The front of our rotary atomizer needs an outer shell that also leads the shaping air forward. Measure forward from the manifold's front face, on which the shell stands.

The manifold has a centring rim of 100.4 mm, 2 mm high. A clamping ring holds the shell: its lip, 106.2 mm in bore, pulls backward at 20 mm, and behind the lip its bore is 108.8 mm. At the front a jet ring screws in with an M78 x 1 thread, 8 mm long; its shoulder is 84 mm across and meets the shell at 85 mm. Inside stands the turbine, 84 mm across up to 16 mm and 54 mm after that. The air comes out of the manifold on a 92 mm circle, at 6 bar at most.

While the robot paints, the turbine is at 70 kV. Three M4 screws hold it, with their heads at 16 mm. The manifold and the clamping ring are of plastic; the jet ring, of aluminium, goes round the turbine's nose with 0.15 mm of play, on a rubber O-ring.

Paint mist settles on the shell and is wiped off daily with solvent. We need 150 a year.

The shell is one turned piece, 85 mm long, from 6061-T6 tube. Aluminium stands the solvent and takes a fine internal thread; the outside is turned smooth so that paint wipes off.

The shell touches only plastic and the jet ring, which sits on rubber. With nothing to tie it to the turbine, this metal shell would take a charge of its own, and could spark to the turbine or to the hand that wipes it with solvent. So a stainless leaf spring, 0.3 mm thick and 8 mm wide, goes under the head of one of the turbine's screws, away from the air port, and bears on the shell's rear bore, which stays bare. Its free end leans backward, so that the shell slides over it. The program draws the shell alone: the spring is a part of its own, and must be in place before the shell is used. The jet ring is tied in through its thread. The shell then has the turbine's voltage, so it is wiped only with the high voltage off and after it has been earthed.

It is 106 mm across at the rear and narrows to 84 mm, flush with the jet ring. A large radius joins cylinder and cone, with no corner to collect paint.

The rear bore is 101 mm. It finds the manifold's rim with 0.3 mm all round, and leaves a ring 8.5 mm wide beside the turbine, into which the air port opens. The thinnest wall, from 20 to 31 mm, is 2.5 mm. At 6 bar its hoop stress is 0.6 × 50.5 / 2.5 = 12 MPa.

For the clamping ring the last 20 mm are 108 mm across. This makes a shoulder that bears over 0.9 mm, about 300 mm². Full pressure pushes the shell forward with some 3.4 kN, which is 11 MPa on that shoulder. The front has 10 mm of M78 x 1 thread, with a relief behind it.

CAD program (CadQuery, mm):

```python
"""Shroud. The manifold's front face is at z = 112, and forward is -z."""

import math
import cadquery as cq

RING_FROM = 87
SHROUD_SEAM = 27
TURBINE_TO = 112
AIR_RING_THREAD = 78
AIR_RING_L = 10
SHROUD_R = (35, 42, 53)  # at the jet ring's tip, at its seam with the shell, and at the clamping ring


def shroud_section():
    """The rear bore stays bare metal: a leaf spring under one of the turbine's screws bears on it."""
    (_, seam, top), r, end = SHROUD_R, AIR_RING_THREAD / 2, SHROUD_SEAM + AIR_RING_L
    bend = RING_FROM - 12
    lean = math.atan2(top - seam, bend - SHROUD_SEAM)
    back = 60 * math.tan(lean / 2)  # from the bend's corner to the ends of its 60 mm round
    return (
        cq.Workplane("XZ")
        .moveTo(r, SHROUD_SEAM)
        .lineTo(seam, SHROUD_SEAM)
        .lineTo(top - back * math.sin(lean), bend - back * math.cos(lean))
        .tangentArcPoint((top, bend + back), relative=False)
        .lineTo(top, RING_FROM + 5)
        .lineTo(top + 1, RING_FROM + 5)
        .lineTo(top + 1, TURBINE_TO - 0.5)
        .lineTo(top + 0.5, TURBINE_TO)
        .lineTo(top - 2.5, TURBINE_TO)
        .lineTo(top - 2.5, RING_FROM - 6)
        .lineTo(r + 0.6, end + 2)
        .lineTo(r + 0.6, end)
        .lineTo(r, end)
        .close()
    )


result = shroud_section().revolve(360, (0, 0), (0, 1))
```
